One bracket has to carry a robot's payload supply: a voltage converter and two sockets that face up at an opening in the deck.

Datum: midway between two M4 studs, which stand on the base plate 30 to each side. Ahead of them, 50 away, is the shell's wall. Behind, 22 away, is the battery's strap.

The converter's case is 74 high and 32 deep, with a 74 wide flange and M3 holes 64 apart at half its height. It has to stand upright. The sockets, a 12 mm power jack and a 16 mm USB socket, belong 6 behind the datum, 12 to each side. Their rims stand 2 above their panel. Their plugs are 40 long and must stay under the deck, 124.5 above the plate. Below their panel the sockets need 21 mm.

People push plugs in by hand. The studs' nuts are tightened from above, with everything in place. 500 a year.

Everything hangs on one upright, so a sheet folded twice into a channel is enough: 3 mm 5052-H32, laser-cut.

The upright's front face stands 16 ahead of the studs. The converter goes on that side and ends 2 mm short of the shell's wall. The upright is 76 wide, just more than the converter's flange.

The top folds back into a shelf at 80.5 mm, which leaves 44 under the deck for the sockets' rims and the plugs. The shelf is 34 deep and ends 4 mm before the battery's strap.

A shelf as wide as the upright would cover the studs' nuts. It is 48 wide instead, so a driver reaches them past its sides. The foot, 22 long, takes both studs. The converter's M3 studs are pressed into the upright, so no one has to hold a screw behind it.

The model, in OpenSCAD:

```openscad
// Socket bracket. A channel on its side: the foot stands on z = 0, the upright carries the converter, and the shelf the payload's sockets.
//
// x runs backward, and the datum midway between the M4 studs lies at x = -89, y = 0, on the base plate's top, z = 0.
// BRACKET_TOP and CONVERTER_Z are heights above the ground, which lies 69.5 below z = 0.

$fn = 96;

FLOOR_Z = 62.5;
WALL = 3;
M4_CLEAR = 4.5;
JACK_D = 12;
USB_D = 16;
PANEL_PLAY = 0.4;
DRIVE_PLATE_T = 4;
CASTOR_PLATE_T = 3;
CASTOR_BEND_R = 3;
LEG_RELIEF = 2;
CAP_CORNER_R = 3;
MODULE_STUD_D = 3;
// it stands under the deck's opening; its sheet is CASTOR_PLATE_T thick
BRACKET_X = -105;
BRACKET_W = 76;
BRACKET_TOP = 150;
BRACKET_FOOT_L = 22;
BRACKET_STUD_AT = [-89, 30];
// the payload's sockets face up at the deck's opening
SHELF_L = 34;
SHELF_W = 48;
SOCKET_X = -83;
JACK_Y = -12;
USB_Y = 12;
CONVERTER_Z = 109;
CONVERTER_PITCH = 64;
DRIVE_PLATE_Z = FLOOR_Z + WALL;
DRIVE_TOP = DRIVE_PLATE_Z + DRIVE_PLATE_T;

SOCKET_HOLES = [[SOCKET_X, JACK_Y, JACK_D + PANEL_PLAY], [SOCKET_X, USB_Y, USB_D + PANEL_PLAY]];

CASTOR_SETBACK = CASTOR_BEND_R + CASTOR_PLATE_T;
BRACKET_H = BRACKET_TOP - DRIVE_TOP;

t = CASTOR_PLATE_T;
neck = BRACKET_H - CASTOR_SETBACK - LEG_RELIEF;
eps = 0.01;

module both_sides() {
    for (m = [0, 1]) mirror([0, m, 0]) children();
}

// a slab from the bends' centres to x = length, its two left corners rounded to r
module bend_profile(r, length) {
    hull() {
        for (z = [CASTOR_SETBACK, BRACKET_H - CASTOR_SETBACK])
            translate([CASTOR_SETBACK, z]) circle(r);
        translate([CASTOR_SETBACK, CASTOR_SETBACK - r])
            square([length - CASTOR_SETBACK, BRACKET_H - 2 * (CASTOR_SETBACK - r)]);
    }
}

module side() {
    difference() {
        bend_profile(CASTOR_SETBACK, SHELF_L);
        bend_profile(CASTOR_BEND_R, SHELF_L + 1);
        // the foot is shorter than the shelf
        translate([BRACKET_FOOT_L, -1]) square([SHELF_L, BRACKET_H / 2]);
    }
}

module shelf_corner() {
    translate([BRACKET_X + SHELF_L - CAP_CORNER_R, SHELF_W / 2 - CAP_CORNER_R, BRACKET_H - t - eps])
        linear_extrude(t + 2 * eps)
            difference() {
                square(CAP_CORNER_R + eps);
                circle(CAP_CORNER_R);
            }
}

module bracket() {
    difference() {
        translate([BRACKET_X, 0, 0])
            rotate([90, 0, 0])
                linear_extrude(BRACKET_W, center = true) side();

        // the shelf is narrower, and lets a driver down to the foot's nuts
        both_sides()
            translate([BRACKET_X - eps, 0, 0])
                rotate([90, 0, 90])
                    linear_extrude(SHELF_L + 2 * eps) {
                        translate([SHELF_W / 2, neck])
                            offset(r = LEG_RELIEF) offset(delta = -LEG_RELIEF)
                                square([BRACKET_W, BRACKET_H]);
                        translate([CONVERTER_PITCH / 2, CONVERTER_Z - DRIVE_TOP])
                            circle(d = MODULE_STUD_D);
                    }

        both_sides()
            translate([BRACKET_STUD_AT[0], BRACKET_STUD_AT[1], -eps])
                cylinder(d = M4_CLEAR, h = t + 2 * eps);

        for (s = SOCKET_HOLES)
            translate([s[0], s[1], BRACKET_H - t - eps])
                cylinder(d = s[2], h = t + 2 * eps);

        both_sides() shelf_corner();
    }
}

bracket();
```
